Four equal beams form the square frame under a cargo drone's battery tray, and this is one of them. Measure from its middle. Corner fittings take its ends: their sockets are 40.3 mm wide and 50.3 mm high, run from 311.5 to 397.5 mm out, and have 3.85 mm walls.

Inside each socket, 362 mm out at mid-height, a 22 mm steel pin crosses fitting and beam. An arm strut pulls it up with 11 kN, acting 46 mm outside the beam's axis. Two M6 screws cross beside the pin at 345.1 and 378.9 mm, the inner 1.6 mm below mid-height and the outer 1.6 mm above. The tray's floor lies on top, held by M4 screws at 130 mm to either side, and brings up to 1.1 kN of battery load. 96 a year are needed.

The sockets set the outside at 40 × 50 mm, with 0.3 mm for adhesive. Everything else is straight, so the beam is stock 6061 box section, sawn to 794 mm and drilled. That length stops it just short of the sockets' ends.

The battery load hardly matters: 1.1 kN in the middle of the 623 mm between fittings gives under 20 MPa. The pin decides the wall. Because the strut pulls 46 mm off the axis, it also tilts the pin, and the outer side takes about 18 kN. The beam's 4 mm wall and the fitting's 3.85 mm share it: 18 kN / (22 × 7.85 mm) is about 104 MPa.

The pin's holes are reamed to 22 mm and go through both walls. Jig pins line them up with the fittings' holes while the adhesive cures, or beam and fitting would not share the load. The M6 screws get clearance holes of 6.6 mm. The same 4 mm wall gives the floor's M4 screws more than five turns of thread, so they need no nuts inside.

The model, in build123d:

```python
"""Tray beam."""

import math
from build123d import *

ARMS = 8
SECTOR = 360 / ARMS
ARM_ANGLES = [SECTOR * (k + 0.5) for k in range(ARMS)]
ARM_Z = 1585
CLEAR = {4: 4.5, 5: 5.5, 6: 6.6, 8: 9}
JOINT_R = 912
STRUT_LUG = (-90, -69)
EYE_R = 11
TRAY_PIN_ALONG = 362
TRAY_PIN_OUT = 478
TRAY_PIN_SCREW = 17
SPLAY = 15
TRACK = 1400
FITTING_D = 48
BOND = 0.3
SKID_Z = FITTING_D / 2
TRAY_Z = 1026
CORNER_SEAT = 34
BEAM_W, BEAM_H, BEAM_WALL, BEAM_CORNER, BEAM_SCREWS = 40, 50, 4, 3, (-130, 130)
Y = Vector(0, 1, 0)


def sin(degrees):
    return math.sin(math.radians(degrees))


def cos(degrees):
    return math.cos(math.radians(degrees))


def tan(degrees):
    return math.tan(math.radians(degrees))


def turn(angle, x, y=0):
    return (x * cos(angle) - y * sin(angle), x * sin(angle) + y * cos(angle))


def rod(d, start, way, length):
    return Solid.make_cylinder(d / 2, length, Plane(origin=start, z_dir=way))


def across(d, at, length):
    return rod(d, (at[0], -length / 2, at[1]), Y, length)


def leg_half(z):
    """Half the distance between the legs at height z."""
    return TRACK / 2 - (z - SKID_Z) * tan(SPLAY)


TRAY_HALF_SPAN = leg_half(TRAY_Z)


def on_arm(angle, x, y=0, z=0):
    return Vector(*turn(angle, x, y), ARM_Z + z)


def strut_ends(angle):
    """An arm strut's two pins, and the way that the tray's side faces there."""
    side = 90 * round(angle / 90)
    foot = Vector(*turn(side, TRAY_PIN_OUT, math.copysign(TRAY_PIN_ALONG, angle - side)), TRAY_Z)
    return on_arm(angle, JOINT_R + STRUT_LUG[0], 0, STRUT_LUG[1]), foot, Vector(*turn(side, 1), 0)


def tray_pin_holes():
    """Along a tray beam from its middle, and up from its axis: a pin's two screws, which lie as the eye of its strut does."""
    top, foot, out = strut_ends(ARM_ANGLES[0])
    way = (top - foot).cross(out).normalized() * TRAY_PIN_SCREW
    return [(TRAY_PIN_ALONG + side * way.Y, side * way.Z) for side in (-1, 1)]


BEAM_L = 2 * (TRAY_HALF_SPAN - CORNER_SEAT - BOND)
BEAM_CROSS_HOLES = [(end * x, z, d) for end in (-1, 1) for x, z, d in ((TRAY_PIN_ALONG, 0, 2 * EYE_R), *[(*at, CLEAR[6]) for at in tray_pin_holes()])]

with BuildPart() as beam:
    with BuildSketch(Plane.YZ):
        RectangleRounded(BEAM_W, BEAM_H, BEAM_CORNER)
        Rectangle(BEAM_W - 2 * BEAM_WALL, BEAM_H - 2 * BEAM_WALL, mode=Mode.SUBTRACT)
    extrude(amount=BEAM_L / 2, both=True)
    add([across(d, (x, z), BEAM_W) for x, z, d in BEAM_CROSS_HOLES], mode=Mode.SUBTRACT)
    with Locations(*[(x, 0, BEAM_H / 2) for x in BEAM_SCREWS]):
        Hole(4 / 2, BEAM_WALL + 1)

result = beam.part
```
